Inside a 12 kV switch, a small transformer draws its supply from two of the phases, each through a 0.5 A fuse. The part wanted here connects the fuse's upper clip with the copper riser of its phase.

The datum is the clip's M5 screw, where it enters the flat outer face of an insulating cheek. The part lies between that face and the clip's foot, which is 14 mm wide. The cheek ends 22.5 mm to one side of the screw. Further out on that side, 37 mm from the screw, is the riser's contact face; it is square to the cheek and looks away from the screw. Its M6 thread is level with the M5 screw and 50 mm behind the cheek's outer face. A conical washer of 14 mm goes under the M6 head.

The part is bare and live, in dry SF6 at −30 to +55 °C. Nothing moves. We need 4,000 a year.

The two contact faces are square to each other, so one bend is enough. The strap is an L of 2 mm copper, laser-cut and folded with an inside radius of 2 mm.

Its foot lies under the fuse clip with a 5.5 mm hole. It runs past the end of the cheek to a leg whose inner face stands 37 mm from that hole, flat on the riser. The leg's 6.6 mm hole is 50 mm behind the foot's underside. Both holes leave the screws some play, so that neither joint is pulled askew.

The width of 14 mm matches the clip's foot and carries the whole conical washer. That gives 28 mm² of copper, far more than 0.5 A needs; the strap is sized to be handled and screwed down.

The corners at both ends are rounded to 6 mm, because sharp live corners raise the field in the gas. Tin keeps the two bolted contact faces from tarnishing.

The part in OpenSCAD (millimetres):

```openscad
// Riser strap.

$fn = 96;

CHEEK_OUT = 50;
BOTTLE_X = -124;
STEM_NECK = 25;
RISER_T = 12;
RISER_X = BOTTLE_X - STEM_NECK - RISER_T;
FUSE_STRAP_W = 14;
FUSE_STRAP_T = 2;

aside = BOTTLE_X - RISER_X + FUSE_STRAP_T / 2;
reach = -CHEEK_OUT;

t = FUSE_STRAP_T;
end = FUSE_STRAP_W / 2;
bend = [aside - t / 2 - t, -t];  // centre of the bend, inside radius t

// All that lies under the bend at radius r, running past both ends of the strap.
module under_bend(r, past) {
    polygon([
        [-end - past, bend.y + r],
        [-end - past, reach - end - past],
        [bend.x + r, reach - end - past],
        for (a = [0 : 3 : 90]) bend + r * [cos(a), sin(a)]
    ]);
}

// The edge of the sheet, bent.
module strip() {
    difference() {
        under_bend(2 * t, 1);
        under_bend(t, 2);
    }
}

// The face of one leg: a rounded end around a hole of diameter d, running on to x = length.
module leg(d, length) {
    r = end - 1;
    difference() {
        hull() {
            for (side = [-1, 1])
                translate([r - end, side * (end - r)]) circle(r);
            translate([0, -end]) square([length, 2 * end]);
        }
        circle(d = d);
    }
}

intersection() {
    rotate([90, 0, 0])
        linear_extrude(2 * end + 2, center = true) strip();

    // the leg on the fuse clip
    translate([0, 0, reach - 2 * end])
        linear_extrude(2 * end - reach + 2 * t) leg(5.5, aside + t);

    // the leg on the riser
    translate([aside + t, 0, reach])
        rotate([0, -90, 0])
            linear_extrude(aside + t + 2 * end) leg(6.6, 2 * t - reach);
}
```
